A ball caster under a small robot car needs a cap that closes its cup against the deck and passes the floor's push into the deck. Below the deck's underside, the 12 mm main ball's crown is 2.3 mm down, and four 3 mm support balls stand on the diagonals at 5.3 mm radius with their tops 1.5 mm down; the cup has a bore of at least 12.3 mm, an outside diameter of 14.7 mm and four diagonal recesses 4.0 mm wide and 1.5 mm deep. A leaning hand can put 50 N on the main ball, but the support balls start to wedge in their seats not far above 34 N, so the rest must bypass them; they must also stay apart while rolling, and 10,000 caps are needed a year.

The support balls' tops leave 1.5 mm to the deck, and that sets the cap's plate: it fills the gap, so thrust goes through it in compression and never bends it. It is injection moulded in acetal, on which the steel balls slide easily.

Four lugs, 3.8 mm wide, drop into the cup's 4.0 mm recesses and stop the cap from turning. Below the plate a skirt of 12.2 mm outside diameter and 1.3 mm wall reaches 1.9 mm down. It is cut by four 3.2 mm gaps, one for each support ball, which keep them apart with 0.1 mm of play on each side. The cap's walls are drawn without draft and must get 0.6 degrees, the least on any moulding, before the mould is cut; over the skirt's 1.9 mm that takes only 0.02 mm off each side.

A 4 mm pad in the middle ends 0.25 mm above the main ball. In normal running they don't touch. Under a heavy push the support balls give until the ball meets the pad, which carries the excess straight to the deck. The load at which this happens, about 34 N, is an estimate and needs a test.

CAD program (build123d, mm):

```python
"""Caster cap. Takes the support balls' thrust to the deck

z up from the deck's underside. Lugs and gaps are drawn on x and y; turn the cap by 45 degrees to meet the cup's diagonals.
"""

from math import radians, sin, tan
from build123d import *

UP = (Align.CENTER, Align.CENTER, Align.MIN)
DOWN = (Align.CENTER, Align.CENTER, Align.MAX)
DRAFT = 0.6  # degrees, the least on any moulding; used here for the cup's outside, which the lugs' ends meet, while the cap's own walls still lack it
WHEEL_D = 42
AXLE_Z = WHEEL_D / 2
MOTOR_H = 10
DECK_T = 1.6
LOWER_TOP = AXLE_Z - MOTOR_H / 2
LOWER_Z = LOWER_TOP - DECK_T
CASTER_LIFT = 0.1  # clear of the unstretched tyres' plane
BALL_D, BALL_PLAY, SUPPORT_D = 12, 0.15, 3
CUP_D = 14.7
CUP_H = 11
LUG_W, CAP_PLAY, SKIRT_H, SKIRT_WALL = 3.8, 0.1, 1.9, 1.3
BALL_STOP_D, BALL_STOP_GAP = 4, 0.25  # a pad on the cap, just over the ball
BALL_Z = CASTER_LIFT + BALL_D / 2 - LOWER_Z
SUPPORT_R = (BALL_D + SUPPORT_D) / 2 * sin(radians(45))  # the support balls touch at 45 degrees
CAP_T = -(BALL_Z + SUPPORT_R + SUPPORT_D / 2)


def lean(height):
    """How far a drafted wall leans over this height."""
    return height * tan(radians(DRAFT))


def rod(diameter, z0, z1, points=((0, 0),), mode=Mode.ADD):
    """Adds upright cylinders to the part in hand."""
    with Locations(*[(x, y, z0) for x, y in points]):
        Cylinder(diameter / 2, z1 - z0, align=UP, mode=mode)


CUP_BORE_R = BALL_D / 2 + BALL_PLAY

r = CUP_BORE_R - CAP_PLAY / 2
with BuildPart() as cap:
    with BuildSketch(Plane.XY.offset(-CAP_T)):  # a skirt keeps the support balls apart
        Circle(r)
        Circle(r - SKIRT_WALL, mode=Mode.SUBTRACT)
    extrude(amount=-SKIRT_H)
    chamfer(cap.edges().group_by(Axis.Z)[0].sort_by(SortBy.RADIUS)[-1], 0.4)
    with PolarLocations(r, 4):
        Box(4, SUPPORT_D + 2 * CAP_PLAY, CUP_H, align=DOWN, mode=Mode.SUBTRACT)
    with BuildSketch():
        with PolarLocations(r, 4):
            Rectangle(4, LUG_W)
        Circle(CUP_D / 2 - lean(CAP_T), mode=Mode.INTERSECT)
        Circle(r)
    extrude(amount=-CAP_T)
    rod(BALL_STOP_D, BALL_Z + BALL_D / 2 + BALL_STOP_GAP, -CAP_T)  # takes a knock before the support balls wedge in their windows
    roots = cap.edges().filter_by(GeomType.CIRCLE).filter_by_position(Axis.Z, -CAP_T - 0.01, -CAP_T + 0.01)
    fillet([e for e in roots if e.radius < r - SKIRT_WALL / 2], 0.4)

result = cap.part
```
